- Two ball bearings, 40 × 90 × 23 mm, carry a gear shaft in a robot's wrist. This part holds their outer rings apart.
- Datum: the floor of the 90 mm housing bore. The first bearing lies at 0 to 23 mm, the second at 73 to 96 mm. A reducer's nose closes the bore at 96 mm and presses on the second outer ring.
- The shaft between them has a 48 mm collar and turns at up to 3,000 rpm.
- The outer rings' side faces reach inward to about 72 mm diameter.
- Axial load from the mitre gear is about 200 N at peak, plus the clamping force.
- It is fitted by hand from the open end, in gear oil.
- 1,500 a year.

The part must fill the 50 mm between the rings and touch nothing that turns. A plain ring does that, so I turn it from S355 tube, faced to length.

The outside is 89.8 mm, 0.2 mm under the housing bore, so it drops in without jamming and the bearings keep doing the centring. The bore is 80 mm. The wall of 4.9 mm then stands on the outer rings, whose faces reach in to 72 mm, and stays well clear of cages and inner rings. To the shaft's collar there are 16 mm of room for oil.

The section is π/4 × (89.8² − 80²) = 1,307 mm², so 200 N from the gear is nothing, and the clamping force hardly shortens it. What counts is that the end faces are parallel, because a tilted face would tilt a bearing ring. Small chamfers of 0.5 mm keep burrs off those faces. A housing shoulder in place of the ring would stop the bore being machined straight through to the first bearing's seat, and the first bearing could not pass it.

CAD program (CadQuery, mm):

```python
"""Bearing spacer, along z from the apex of the mitre gear's cone; the floor of the housing bore lies at z = 94."""

import cadquery as cq

INPUT_BEARING = (90, 40, 23)
INPUT_BEARINGS = (94, 167)

d, bore, edge = 89.8, 80, 0.5
start, end = INPUT_BEARINGS[0] + INPUT_BEARING[2], INPUT_BEARINGS[1]

result = (
    cq.Workplane("XY")
    .workplane(offset=start)
    .circle(d / 2)
    .circle(bore / 2)
    .extrude(end - start)
    .edges("%CIRCLE")
    .chamfer(edge)
)
```
